A control bracket on a vibrating pressure washer stands above the steel deck, and two of these parts fill the gap: 6,000 a year. The deck's top is flat, with an 8 mm hole. The bracket's 2 mm steel sole is parallel to it, 15 mm higher, with an 8.7 mm hole that holds a clinched M6 nut.

An M6 bolt from below, with a 12 mm washer under its head, runs through deck, part and sole, and is tightened to about 9 kN. Neither sheet may dish, and the part must let the bolt find its nut despite small errors in the hole positions. The place gets wet.

The bolt's clamp load has to cross the gap in pure compression, so this is a plain tube round the bolt, 15 mm long. It is sawn from mild steel with square ends and zinc-plated.

The 8 mm bore leaves 1 mm round the M6 bolt, so the bolt can shift to meet its nut. The outside is 14 mm. That puts a ring from 8.7 to 14 mm against the sole, 94 mm² of contact, and 9 kN presses on it with about 95 MPa. The tube's own section, 104 mm², sees 87 MPa against a yield of 235 MPa.

The bearing ring lies close round both holes, so the sheets are clamped directly between washer, tube and nut and have no span to bend over. The washer has to be there: the bolt's head alone barely covers the deck's 8 mm hole.

CAD program (CadQuery, mm):

```python
"""Post."""

import cadquery as cq

SHEET, BEND_R = 2, 2
PAD_Z = 145
PLATE_Z = (164, 338)
SOLE_Z = PLATE_Z[0] - BEND_R - SHEET
POST_D = 14
POST_BORE = 8

length = SOLE_Z - PAD_Z

result = (
    cq.Workplane("XY")
    .circle(POST_D / 2)
    .circle(POST_BORE / 2)
    .extrude(length)
)
```
